- Job: keep a size 15 rail carriage from running off the lower end of its rail on a robot's vertical arm.
- Datum: the rail's lower end, on its centre line. The rail is 15 mm wide and 12.5 mm high. Its flanks are hollowed 2 mm a side, and the carriage's lips run in these hollows.
- Fixing point: one M5 thread in the arm's face, 11 mm below the datum, through a 6.35 mm aluminium wall. A screw must not stand out inside the arm.
- Load: the drive's own limits stop the arm in use. The stop catches an arm pushed by hand during service, about 200 N along the rail.
- Dry factory air.
- 24 a year.

The carriage's lips need something solid where the rail has its hollows. A plain block of the rail's own outline, 15 x 12.5 mm, does that: its straight sides fill the 2 mm flanks and the lips strike them.

It is milled from 6061-T6 plate in two set-ups. The block is 22 mm long with its hole in the middle, so its upper end lies against the rail. That contact keeps it square on a single screw.

The counterbore is only 2.5 mm deep. It leaves 10 mm under the head, so an M5 x 16 screw enters the wall by 6 mm of its 6.35 mm and does not come through. With about 4 kN of clamping and a friction of 0.15, the joint holds some 600 N, three times the hand push. The corners are rounded to 1.5 mm. At the upper end this leaves 0.5 mm of each 2 mm flank flat, and the lips land on that and on the rounding.

CAD program (build123d, mm):

```python
"""Rail stop.

The origin is on the screw's axis at the arm's face, 11 mm below the rail's lower end.
y points up along the rail, z away from the arm.
"""

from functools import cache
from build123d import *

CLEARANCE = {3: 3.4, 4: 4.5, 5: 5.5, 6: 6.6, 8: 9}
COUNTERBORE = {3: 6.5, 4: 8, 5: 9.5, 6: 11, 8: 14}
RAIL_W = 15
RAIL_H = 12.5
RAIL_STOP_L = 22
RAIL_STOP_SINK = 2.5


class Drilled(BasePartObject):
    """A stepped hole down from z = 0, as (diameter, depth) along its wall."""

    def __init__(self, *wall):
        points = [(0, 0), *wall] + ([(0, wall[-1][1])] if wall[-1][0] else [])
        face = Face(Wire.make_polygon([(d / 2, 0, -depth) for d, depth in points]))
        super().__init__(Solid.revolve(face, 360, Axis.Z), mode=Mode.SUBTRACT)


def counterbored(d, length, sink):
    Drilled((COUNTERBORE[d], 0), (COUNTERBORE[d], sink), (CLEARANCE[d], sink), (CLEARANCE[d], length))


@cache
def make_rail_stop():
    with BuildPart() as stop:
        with BuildSketch():
            RectangleRounded(RAIL_W, RAIL_STOP_L, 1.5)
        extrude(amount=RAIL_H)
        with Locations((0, 0, RAIL_H)):
            counterbored(5, RAIL_H, RAIL_STOP_SINK)
    return stop.part


result = make_rail_stop()
```
